- Takes the drive from a long tube in a robot's forearm and turns a mitre gear in the wrist. 400 a year.
- Datum: the point where the mitre gears' axes cross; distances run back along the shaft.
- Mitre gear: 20 mm bore with a 6 mm keyway, from 27 to 46.5 mm, then a 0.5 mm shim.
- Bearings, 20 mm bore: one from 47 to 59 mm, one from 79 to 88, with a loose spacer between.
- Lip seal for a 25 mm shaft, from 90 to 96 mm. Beyond it the surrounding bore is 28 mm, up to 135.
- The tube's sleeve starts at 138 mm: 17 spline teeth of module 1, 15.5 mm bore. It is joined blind and may hang 2 mm off the axis.
- 42 N m at peak, 1,540 rpm.

Everything at the front is clamped in one stack. The shaft starts at 28 mm, 1 mm inside the gear's face, so an M8 screw and washer press gear, shim, bearings and spacer against the 25 mm shoulder at 88. That same step is the seal's running surface. Its back edge, at 133 mm, goes through the seal's lip as the shaft is pushed in from the front, and a plain 0.5 mm chamfer there would leave a 24 mm edge that can nick or fold the lip. So the chamfer starts at 22.5 mm diameter and rises at 20° to the axis, 3.4 mm long, with its corners rounded to 1 mm.

At the back a hobbed spline, 24 mm long, enters the sleeve. A 14.4 mm pilot runs 16 mm ahead of it with a 3.5 mm point, and lifts a sagging tube onto the axis before the teeth meet.

The narrowest place is the 14 mm run-out before the spline: 16 × 42,000 / (π × 14³) = 78 MPa in shear. I turn it from 16MnCr5 and case harden it for the spline and the seal, then grind the journal and the seal's running surface, the latter by plunge cut, as spiral marks would pump grease past the lip. The tapped end is kept soft so that its thread does not turn brittle.

The model, in CadQuery:

```python
"""Inner front shaft."""

import math
import cadquery as cq

PRESS = 0.02
RING_FIT = 0.012
DRILL_POINT = 140
EDGE = 0.5

SPLINE_BACKLASH = 0.03
INNER_SHAFT = 20
KEY_WIDTH, KEY_HEIGHT, KEY_LENGTH, KEY_DEPTH = 6, 6, 16, 3.5

SPLINE_MODULE = 1
SPLINE_TEETH = 17
SPLINE_LENGTH = 24
RUN_OUT = 11
NOSE = RUN_OUT + SPLINE_LENGTH
SPLINE_LEAD = 2.3
PILOT_NOSE = (14.4, 16, 3.5)
SEAL_LEAD = (1.25, 3.4, 1)  # from 22.5 to 25 mm at 20 degrees, with rounded corners: it spreads the seal's lip

TAIL_BEARING = 79
JOURNAL, CROSS_START, SPINDLE_SHOULDER = INNER_SHAFT + RING_FIT, 28, 137
MITRE_KEY = CROSS_START + 10  # the middle of the key
THREAD, THREAD_PITCH, THREAD_DEPTH, TAPPING_DRILL = 8, 1.25, 20, 6.8


def polar(radius, angle):
    return radius * math.cos(angle), radius * math.sin(angle)


def gap_flank(module, teeth, radius, backlash):
    """A point on the 20 degree involute, for a tooth gap that lies on the x axis."""
    involute = lambda angle: math.tan(angle) - angle
    pressure = math.radians(20)
    roll = math.acos(min(module * teeth / 2 * math.cos(pressure) / radius, 1))
    return polar(radius, (math.pi / 2 + backlash) / teeth - involute(pressure) + involute(roll))


def hob(module, teeth, start, end, backlash):
    """The gaps between the teeth; one tooth lies on the x axis."""
    pitch = module * teeth / 2
    root, low = pitch - 1.25 * module, max(pitch * math.cos(math.radians(20)), pitch - module)
    flank = [gap_flank(module, teeth, r, backlash) for r in (root, low, pitch, pitch + 1.2 * module)]
    flank[0] = flank[0][0], min(flank[0][1], 0.48 * module)
    other = [(x, -y) for x, y in flank]
    gap = (
        cq.Workplane("XY", origin=(0, 0, start))
        .moveTo(*other[0])
        .lineTo(*flank[0])
        .lineTo(*flank[1])
        .threePointArc(flank[2], flank[3])
        .lineTo(*other[3])
        .threePointArc(other[2], other[1])
        .close()
        .extrude(end - start)
        .val()
    )
    return cq.Workplane("XY").polarArray(0, 180 / teeth, 360, teeth).eachpoint(lambda place: gap.moved(place))


# the turned blank, as (radius, z)
journal, seal, shoulder = JOURNAL / 2, 25 / 2, INNER_SHAFT / 2
run_out, spline = SPLINE_MODULE * (SPLINE_TEETH - 3) / 2, SPLINE_MODULE * (SPLINE_TEETH + 2) / 2
pilot, pilot_length, pilot_point = PILOT_NOSE[0] / 2, PILOT_NOSE[1], PILOT_NOSE[2]
lead_depth, lead_length, lead_rounding = SEAL_LEAD
bearing_end, seal_end = TAIL_BEARING + 9, SPINDLE_SHOULDER - 4
spline_start, spline_end = SPINDLE_SHOULDER + RUN_OUT, SPINDLE_SHOULDER + NOSE
pilot_end = spline_end + pilot_length

shaft = (
    cq.Workplane("XZ")
    .polyline([
        (0, CROSS_START),
        (journal - EDGE, CROSS_START),
        (journal, CROSS_START + EDGE),
        (journal, bearing_end),
        (seal - EDGE, bearing_end),
        (seal, bearing_end + EDGE),
        (seal, seal_end - lead_length),
        (seal - lead_depth, seal_end),
        (shoulder, seal_end),
        (shoulder, SPINDLE_SHOULDER - EDGE),
        (shoulder - EDGE, SPINDLE_SHOULDER),
        (run_out, SPINDLE_SHOULDER),
        (run_out, spline_start),
        (spline - EDGE, spline_start),
        (spline, spline_start + EDGE),
        (spline, spline_end - SPLINE_LEAD),
        (pilot, spline_end),
        (pilot, pilot_end - pilot_point),
        (pilot - pilot_point, pilot_end),
        (0, pilot_end),
    ])
    .close()
    .revolve(360, (0, 0), (0, 1))
)

# rounded corners of the seal's lead
shaft = (
    shaft.edges("%CIRCLE")
    .filter(lambda e: e.radius() > shoulder + 1 and e.Center().z > seal_end - lead_length - 0.1)
    .fillet(lead_rounding)
)

# keyway
key = (
    cq.Workplane("YZ", origin=(INNER_SHAFT / 2 - KEY_DEPTH, 0, MITRE_KEY))
    .slot2D(KEY_LENGTH, KEY_WIDTH - PRESS, 90)
    .extrude(KEY_HEIGHT)
)
shaft = shaft.cut(key)

# spline
shaft = shaft.cut(hob(SPLINE_MODULE, SPLINE_TEETH, spline_start, spline_end, SPLINE_BACKLASH))

# tapped hole in the end
thread_end = CROSS_START + THREAD_DEPTH
drill_end = thread_end + 3 * THREAD_PITCH
thread = (
    cq.Workplane("XZ")
    .polyline([
        (0, CROSS_START),
        (THREAD / 2, CROSS_START),
        (THREAD / 2, thread_end),
        (TAPPING_DRILL / 2, thread_end),
        (TAPPING_DRILL / 2, drill_end),
        (0, drill_end + TAPPING_DRILL / 2 / math.tan(math.radians(DRILL_POINT / 2))),
    ])
    .close()
    .revolve(360, (0, 0), (0, 1))
)

result = shaft.cut(thread)
```
